A formed ABS canopy has a smooth outside and no screw points of its own. Four of these parts tie it to a metal plate below.

- Distance from the plate's top to the shell's inner face: 28 mm.
- Plate: 3 mm thick, with 3.4 mm holes. A 2.9 × 9.5 mm tapping screw comes up from below.
- No screw or mark may show outside.
- The emergency stop button sits 41 mm from one of them, and a blow of 200 N on it goes largely through that one.
- Indoor use; 1,200 a year.

Nothing may show outside, so the boss is bonded to the shell and screwed from below. ABS on ABS can be joined with solvent cement, which decides the material.

It is a plain round post, 10 mm in diameter and 28 mm long, turned from rod with both ends square. The length alone sets the shell's height over the plate.

The screw passes 3 mm of plate and bites for 6.5 mm. A 2.3 mm pilot hole lets it form its own thread, and at 11 mm deep the tip never reaches the bottom. Around the pilot nearly 4 mm of plastic remains against splitting.

A 200 N blow on the button presses on about 69 mm² at the drilled end, round the plate's 3.4 mm hole, so 2.9 MPa. The blow presses on the bond, but it lands 41 mm to one side, so the shell also tips and pulls at the bond's far edge. The 2.9 MPa leaves this out: strike the button of a trial canopy with 200 N before the bond is trusted.

The part in CadQuery (millimetres):

```python
"""Canopy boss, drawn upside down: the drilled end, which stands on the plate, is on top at z = 0."""

import cadquery as cq

WALL = 3  # base shell and canopy
BOSS_D = 10
BOSS_PILOT = 2.3
BOSS_HOLE = 11
WING_Z = 872
CROSS_Z = 823  # underside of the frame's cross tubes
TUBE_THIN = 15
CANOPY_PLATE_T = 3

CANOPY_PLATE_Z = CROSS_Z + TUBE_THIN + CANOPY_PLATE_T  # its top
CANOPY_BOSS = WING_Z - WALL - CANOPY_PLATE_Z
length = CANOPY_BOSS

boss = (
    cq.Workplane("XY")
    .circle(BOSS_D / 2)
    .extrude(-length)
    .cut(cq.Workplane("XY").circle(BOSS_PILOT / 2).extrude(-BOSS_HOLE))
)

result = boss
```
